- Hangs a vertical ball screw and its motor from the top of a head plate.
- Datum: the screw's axis at its shoulder. The motor is above, the plate behind.
- Head plate: 12 mm thick, its front 16 mm behind the axis, its top edge 50 mm above the datum. M4 screws come through it from behind, 25 and 42 mm up, ±17.2 aside.
- Bearings: a pair, 26 mm outside and 16 long together, clamped from below by a plate with M3 screws at ±16 and ±11.5.
- Coupling 25 x 25 mm; screw end 36 mm up; motor shaft 21 mm long.
- Motor: pilot 38.1, M5 at 47.14 pitch.
- Home sensor M8 x 1, 39 mm left and 20 forward.
- Balance spring's M3 pin: 44 mm right, 54 up, entering from the front.
- Thrust: 560 N, stalled 1,700 N.
- 120 a year.

The piece is a slim bearing body under a wide motor flange, milled as one from 6061-T6 so that both bores share an axis.

The flange is 8 mm thick and starts 50 mm up, so it rests on the plate's top edge. It reaches back 28 mm, flush with the plate's rear. Two ears, 16 mm deep and out to ±48 mm, hold the home sensor on the left and the spring's pin on the right.

The body is 42 x 32 mm. Its pocket, 28 mm wide and open in front, leaves 1.5 mm round the coupling, and 1 mm at its upper end, where a 27 mm bore clears the pocket's corners. The M4 threads from behind run in the 7 mm side walls, with only 1.2 mm between thread and pocket. That is the thinnest wall.

Stalled, the screw pushes up on a 151 mm² shoulder with 11 MPa, and each M4 screw sees 425 N across it. The thrust acts 16 mm in front of the plate, so it also tips the piece about the plate's top edge and pulls each of the lower two screws with about 490 N, well under the 4,000 N or so that a tightened M4 of class 8.8 clamps with. Three set-ups and a tapping jig make it; it is tumbled and anodised.

The model, in build123d:

```python
"""Z bracket. The origin is the brief's datum; +x points down along the screw, +y to the right and +z forward."""

from build123d import *

BRACKET_L = 58
BRACKET_W = 58
BRACKET_TOP = 28
MOTOR_WALL = 8
BEARING_WALL = 20
Z_POCKET = 14
MOTOR_PITCH = 47.14
MOTOR_PILOT = 38.1
BEARING_W = 8
COUPLING = (25, 25)
CAP_SCREWS = [(y, z) for y in (-16, 16) for z in (-11.5, 11.5)]
CAP_GAP = 0.3  # the outer rings stand this far out of their bracket, so that the cap clamps them
SCREW_12 = dict(d=12, lead=4, journal=10, end=8, bearing=26, body=24, flange=40, flats=30, circle=32, length=40, screw=4)
Z_AXIS_H = 16
Z_BRACKET_W = 42
Z_EAR = (48, 16)
Z_EAR_X = 39
Z_BRACKET_SCREWS = [(x, y) for x in (-25, -42) for y in (-17.2, 17.2)]
SPRING_X = 44
THREADS = {3: (0.5, 3.4, 6), 4: (0.7, 4.5, 7.5), 5: (0.8, 5.5, 9.5), 6: (1, 6.6, 11), 8: (1.25, 9, 14)}
LEAD_IN = 0.5
DOWN = (Align.CENTER, Align.CENTER, Align.MAX)
WAYS = {"+x": (1, 0, 0), "-x": (-1, 0, 0), "+y": (0, 1, 0), "-y": (0, -1, 0), "+z": (0, 0, 1), "-z": (0, 0, -1)}
CUT = Mode.SUBTRACT


def pm(half, middle=0):
    return (middle - half, middle + half)


def grid(us, vs):
    return [(u, v) for u in us for v in vs]


def spots(way, level, points):
    """Places on the face that looks along way, at that level; each point gives the other two of x, y, z."""
    k = "xyz".index(way[1])
    return [Location(Plane((*p[:k], level, *p[k:]), z_dir=WAYS[way])) for p in points]


def block(xs, ys, zs, mode=Mode.ADD):
    with Locations(tuple(sum(span) / 2 for span in (xs, ys, zs))):
        Box(*(abs(span[1] - span[0]) for span in (xs, ys, zs)), mode=mode)


def drill(places, d, depth):
    with Locations(*places):
        Cylinder(d / 2, depth, align=DOWN, mode=CUT)


def seat(places, d, depth):
    """A bore that fits, with its lead-in."""
    drill(places, d, depth)
    with Locations(*places):
        Cone(d / 2 - LEAD_IN, d / 2 + LEAD_IN, 2 * LEAD_IN, align=DOWN, mode=CUT)


def tap(places, m, depth):
    """Blind threads; the core hole runs three pitches deeper."""
    drill(places, m, depth)
    drill(places, m - THREADS[m][0], depth + 3 * THREADS[m][0])


def run(section, axis, span, mode=Mode.ADD):
    """A section drawn on the other two of x, y, z, extruded over a span of the axis."""
    plane = {"x": Plane.YZ.offset(span[0]), "y": Plane.XZ.offset(-span[0]), "z": Plane.XY.offset(span[0])}[axis]
    extrude(plane * section, amount=span[1] - span[0], dir=WAYS["+" + axis], mode=mode)


def rounded(us, vs, r):
    with BuildSketch() as shape:
        with Locations((sum(us) / 2, sum(vs) / 2)):
            RectangleRounded(us[1] - us[0], vs[1] - vs[0], r)
    return shape.sketch


def outline(points, corners=()):
    """A polygon; corners: (index of a point, radius)."""
    with BuildSketch() as shape:
        Polygon(*points, align=None)
        for k, r in corners:
            fillet(shape.vertices().sort_by_distance((*points[k], 0))[0], r)
    return shape.sketch


MOTOR_HOLES = grid(pm(MOTOR_PITCH / 2), pm(MOTOR_PITCH / 2))


def coupling_pocket(half):
    return rounded((MOTOR_WALL - BRACKET_L, -BEARING_WALL), pm(half), 5.5)


def bracket_bores(size, pocket):
    """Bearing seat, motor pilot, the cap's screws, and the coupling's pocket, open in front (+z)."""
    seat(spots("+x", -CAP_GAP, [(0, 0)]), size["bearing"], 2 * BEARING_W - CAP_GAP)
    drill(spots("+x", 0, [(0, 0)]), size["bearing"] - 4, BEARING_WALL + 1)
    seat(spots("-x", -BRACKET_L, [(0, 0)]), MOTOR_PILOT + 0.1, 2.5)
    drill(spots("-x", -BRACKET_L, [(0, 0)]), COUPLING[0] + 2, MOTOR_WALL + 6)
    run(coupling_pocket(pocket), "z", (-pocket, BRACKET_TOP), CUT)
    tap(spots("+x", -CAP_GAP, CAP_SCREWS), 3, 6.5)


flange, w, ear = (-BRACKET_L, MOTOR_WALL - BRACKET_L), BRACKET_W / 2, BRACKET_TOP - Z_EAR[1]
with BuildPart() as bracket:
    block((flange[1], -CAP_GAP), pm(Z_BRACKET_W / 2), pm(Z_AXIS_H))
    run(outline([(-w, -BRACKET_TOP), (w, -BRACKET_TOP), (w, ear), (Z_EAR[0], ear), (Z_EAR[0], BRACKET_TOP), (-Z_EAR[0], BRACKET_TOP), (-Z_EAR[0], ear), (-w, ear)],
                [(2, 8.5), (7, 8.5)]), "x", flange)
    bracket_bores(SCREW_12, Z_POCKET)
    drill(spots("-x", -BRACKET_L, MOTOR_HOLES), 5, MOTOR_WALL)
    drill(spots("-x", -BRACKET_L, [(-Z_EAR_X, ear + Z_EAR[1] / 2)]), 8, MOTOR_WALL)  # M8 x 1 home sensor
    tap(spots("+z", BRACKET_TOP, [(sum(flange) / 2, SPRING_X)]), 3, 7)
    tap(spots("-z", -Z_AXIS_H, Z_BRACKET_SCREWS), 4, 10)

result = bracket.part
```
